Please design the cooler for the electronic switch of a wall-hung battery. Sixteen transistors give off up to 9 W together when hot. The box has no fan, and the air inside reaches about 52 °C. The circuit board stands upright.

Measure from the middle of the transistor group, on the board's face. The group is 108 mm wide and 25 mm high, and its tops stand 4.4 mm off the board. A soft silicone pad, 110 x 26 x 2 mm, goes between them and your part. Four spacers, 6 mm high and 6 mm across, stand at ±63 mm sideways and ±10.5 mm up and down. M3 x 12 screws come through them from behind the 2 mm board.

Live copper bars begin 27 mm above and 31 mm below the middle, and stand up to 12 mm off the board. Keep 3 mm from them. Yearly need: 3,000.

With no fan, 9 W has to leave by rising air, so the fins run upright. There are twenty, 1 mm thick, 21 mm high and 45 mm long, with 6 mm gaps. Their sides give 20 x 2 x 21 x 45 = 37,800 mm². At an assumed 8 W/m²K that is 9 / (8 x 0.0378) = 30 K above the air, still to be tested.

The part is aluminium 6063-T6. Its fins are skived from a flat bar, so they are one piece with the base and need no extrusion die. It is anodised black, which radiates better than bare metal.

The base is 134 mm long because the spacers reach 66 mm from the middle. Its 45 mm height leaves 4.5 mm to the nearer live bar. The flat underside sits 6 mm off the board, which squeezes the 2 mm pad to 1.6. Each M3 hole lies midway between two fins. The screws have 12 - 2 - 6 = 4 mm left, and the 4 mm base is tapped right through to use it all.

The model, in build123d:

```python
"""Heat sink. Its fins stand upright in the case, so that the air rises between them.
Its underside lies on z = 0, 6 mm off the board's face; y points up in the case."""

from build123d import *

M3 = 3
SINK_W = 45
SINK_BASE = 4
FIN = 1
FIN_H = 21
FIN_PITCH = 7
FINS = 20
SINK_L = (FINS - 1) * FIN_PITCH + FIN
SINK_HOLES = [(side * (FINS / 2 - 1) * FIN_PITCH, v) for side in (-1, 1) for v in (-10.5, 10.5)]
STANDING = (Align.CENTER, Align.CENTER, Align.MIN)

with BuildPart() as sink:
    Box(SINK_L, SINK_W, SINK_BASE, align=STANDING)
    with GridLocations(FIN_PITCH, 0, FINS, 1):
        Box(FIN, SINK_W, SINK_BASE + FIN_H, align=STANDING)
    with Locations(*SINK_HOLES):
        Hole(M3 / 2)

result = sink.part
```
